Sixteen foil-wrapped wire pairs, each 1.7 x 1.1 mm, have to arrive in order at the rear edge of a circuit board inside a cable plug. They lie in two rows of eight, 3.2 mm apart along the row and 1.2 mm above and below the board's middle.
The board is 30 mm wide and 1 mm thick, at most 1.1. Each side edge has a notch 2 mm wide and 1.3 deep, centred 6.4 mm from the rear edge. The wires are soldered on both faces over the middle 27.4 mm. The plug's two metal halves leave a room 6.8 mm high, centred on the board, and 30.2 mm wide; nothing else supports the board's rear. Material must be V-0. Make 100,000 a year.

Threading sixteen pairs by hand is the slow step, so each hole is 2.1 x 1.4 mm, 0.2 mm clear of the foil at each end, with a funnel of 0.3 mm on the side where the wires enter. The holes run through a bar 2.5 mm thick.

It is injection moulded in a V-0 grade of PA6, which is tough enough to snap. At each end a pair of jaws, 7 mm long and only 1 mm wide, reaches over and under the board's edge and leaves the middle free for soldering. Barbs drop 0.3 mm into the notches. Each barb bears on the board 5.6 mm from the jaw's root, so snapping on strains a jaw by about 1.5 x 1 x 0.3 / 5.6² = 1.4%. A board 1.1 mm thick lifts it 0.35 mm, which makes 1.7%.

The bar is 6.6 mm high, with three small ribs above and three below that measure 6.9 mm across. The closing halves crush them by 0.1 mm in all, so the bar is held without rattle and carries the board's rear.

The part in CadQuery (millimetres):

```python
"""Wire organiser. The board's middle is at z = 0 and its rear edge at y = 20 (BOARD_END); the wires enter from +y."""

import math

import cadquery as cq

SEAM_Z = 8
FLOOR = 1.2
CORNER = 0.6
EDGE = 0.4
DRAFT_OUT = 1
PIP_R, PIP_PITCH, CRUSH = 0.3, 11, 0.1  # crush ribs on the mouldings, drawn uncrushed
BACK_Y = 7.5
FUNNEL = 0.3
PITCH = 0.8
ROW_GAP = 1.1  # between the upper and lower jaws; takes the thickest board
BOARD_W, BOARD_L, BOARD_T = 30, 12.5, 1
PAIRS, PAIR_PITCH, PAIR_Z = 8, 4 * PITCH, 1.2  # on each side of the board; top pairs of one plug go to bottom pairs of the other
COMB_L, COMB_H, COMB_HOLE = 2.5, 6.6, (2.1, 1.4)
JAW_L, JAW_W, JAW_T = 7, 1, 1
BARB_L, BARB_H = 1.4, 0.3
BOARD_END = BACK_Y + BOARD_L


def across(y):
    """The plane square to the cable at y; its normal points to the mating face."""
    return cq.Workplane("XZ", origin=(0, y, 0))


def crush_ribs(height):
    """Three round ribs on the top and three on the bottom of a section, which reach CRUSH past that height."""
    return (
        across(BOARD_END + COMB_L)
        .rarray(PIP_PITCH, height + 2 * (CRUSH - PIP_R), 3, 2)
        .circle(PIP_R)
        .extrude(COMB_L)
    )


def between_jaws():
    """The room between the organiser's two pairs of jaws, which widens toward their tips."""
    wide = BOARD_W / 2 - JAW_W
    narrow = wide - JAW_L * math.tan(math.radians(DRAFT_OUT))
    return (
        cq.Workplane("XY")
        .polyline([(-wide, tip), (wide, tip), (narrow, BOARD_END), (-narrow, BOARD_END)])
        .close()
        .extrude(COMB_H, both=True)
    )


gap, tip = ROW_GAP / 2, BOARD_END - JAW_L
barb = tip + BARB_L

# barbed jaws, over and under the board
jaws = (
    cq.Workplane("YZ")
    .polyline([
        (BOARD_END, gap), (BOARD_END, gap + JAW_T), (tip, gap + JAW_T), (tip, gap + BARB_H),
        (barb - EDGE, BOARD_T / 2 - BARB_H), (barb, BOARD_T / 2 - BARB_H), (barb, gap),
    ])
    .close()
    .extrude(BOARD_W / 2, both=True)
    .mirror("XY", union=True)
    .cut(between_jaws())
)

holes = (
    across(BOARD_END + COMB_L)
    .rarray(PAIR_PITCH, 2 * PAIR_Z, PAIRS, 2)
    .slot2D(*COMB_HOLE)
    .extrude(COMB_L)
)

comb = (
    across(BOARD_END + COMB_L)
    .rect(BOARD_W, COMB_H)
    .extrude(COMB_L)
    .edges("|Y")
    .fillet(CORNER)
    .union(crush_ribs(SEAM_Z - FLOOR - CRUSH))  # both halves of the shell bear on these
    .cut(holes)
    .union(jaws)
)

# funnels at the mouths of the holes
inside = cq.selectors.BoxSelector(
    (-BOARD_W / 2 + CORNER, BOARD_END, -COMB_H / 2 + CORNER),
    (BOARD_W / 2 - CORNER, BOARD_END + 2 * COMB_L, COMB_H / 2 - CORNER),
)
result = comb.faces(">Y").edges(inside).chamfer(FUNNEL)
```
